Clean air leaves an oil mist collector through a 424 × 398 mm window in its flat top, which is about 486 × 458 mm. Underneath are a motor and a fan wheel at 3,450 rpm, and no 12 mm finger may get through. The cover must pass 1,700 m³/h with little resistance and come off with a screwdriver when the blower is serviced. Eight M5 threads are ready in the top: at the corners of a 450 × 424 mm rectangle about the window's middle, and halfway along its sides. The cover is earthed through its screws. Plan for 300 a year in an oily workshop.

A flat plate is enough, since it only has to stop fingers and let air out. It is 2 mm S355, 470 × 444 mm, which laps the window by 23 mm all round and leaves 10 mm outside the screws.

The slots are 44 × 8 mm, so a 12 mm finger stops at the 8 mm width. There are 8 × 32 = 256 of them, with 0.090 m² open. At 1,700 m³/h the air leaves at 0.47 / 0.090 = 5.2 m/s, which costs little pressure. The whole pattern lies inside the window, so no slot is blocked.

Because all slots are alike, one tool in a turret punch makes them. The webs are 4 and 6 mm, at least twice the thickness, and stay flat in punching. Eight 6.5 mm holes give the M5 screws play. The plate is powder coated, so serrated washers have to bite through for the earth.

The model, in CadQuery:

```python
"""Outlet grille."""

import cadquery as cq

T2 = 2
GRILLE, GRILLE_SLOT, GRILLE_PITCH, GRILLE_COUNT = (470, 444), (44, 8), (50, 12), (8, 32)
GRILLE_SCREWS = [(i * 225, j * 212) for i in (-1, 0, 1) for j in (-1, 0, 1) if i or j]
M5_HOLE = 6.5

result = (
    cq.Workplane("XY")
    .rect(*GRILLE)
    .rarray(*GRILLE_PITCH, *GRILLE_COUNT)
    .rect(*GRILLE_SLOT)
    .extrude(T2)
    .pushPoints(GRILLE_SCREWS)
    .circle(M5_HOLE / 2)
    .cutThruAll()
)
```
